- Face, crown and back of a small robot's cardboard head.
- Datum: the top of the torso's lid, in the middle of the head; z up.
- Inside it stands a tray with floor and cheeks, 40 mm deep from front to back. The cheeks are 64 mm apart outside at the bottom, lean out 5°, and end at z = 47.7. The hood is glued to the tray's front and rear edges.
- The owner draws on the front: at least 50 × 40 mm must be flat and plain.
- Load: a hand presses on the middle of the crown with 20 N.
- Indoor use, out of the wet.
- Ten are needed each year, from a one-man workshop without dies.

The drawn face wants an unbroken front, so face, crown and back are one strip of 2 mm card with no seam in view. It is laser cut, scored inside and folded twice by hand. The folds have a 4 mm outer radius.

The hood is 64 mm wide, to match the cheeks' foot, and 44 mm deep, which leaves the tray its 40 mm. At 50 mm high it rises above the cheeks and gives a flat face of 64 × 46 mm. It doesn't cover them: they lean out past its edges, and from z = 27 up a slit opens between, 1.8 mm wide at their tops. The glue holds only below that.

Front and back stand on the lid and carry the press: 20 N on two edges of 64 × 2 mm is 0.08 MPa. The crown is the weak place. Taken as a simple span of 40 mm it sees 200 N mm, or 4.7 MPa in solid card. Corrugated card will bear less, so this must be tested.

CAD program (OpenSCAD, mm):

```openscad
// Head hood.

$fn = 96;

HEAD_W = 64;
HEAD_H = 50;
HEAD_T = 2; // corrugated board, scored inside each fold; drawn without flutes and scores
HEAD_D = 44;
eps = 0.01;

// Rectangle standing on the x axis, with its two upper corners rounded
module upward(w, h, r) {
    hull() {
        translate([-w / 2, 0])
            square([w, h - r]);
        for (x = [-1, 1])
            translate([x * (w / 2 - r), h - r])
                circle(r);
    }
}

module section() {
    difference() {
        upward(HEAD_D, HEAD_H, 2 * HEAD_T);
        // room
        translate([0, -eps])
            upward(HEAD_D - 2 * HEAD_T, HEAD_H - HEAD_T + eps, HEAD_T);
    }
}

module hood() {
    rotate([90, 0, 90])
        linear_extrude(height = HEAD_W, center = true)
            section();
}

hood();
```
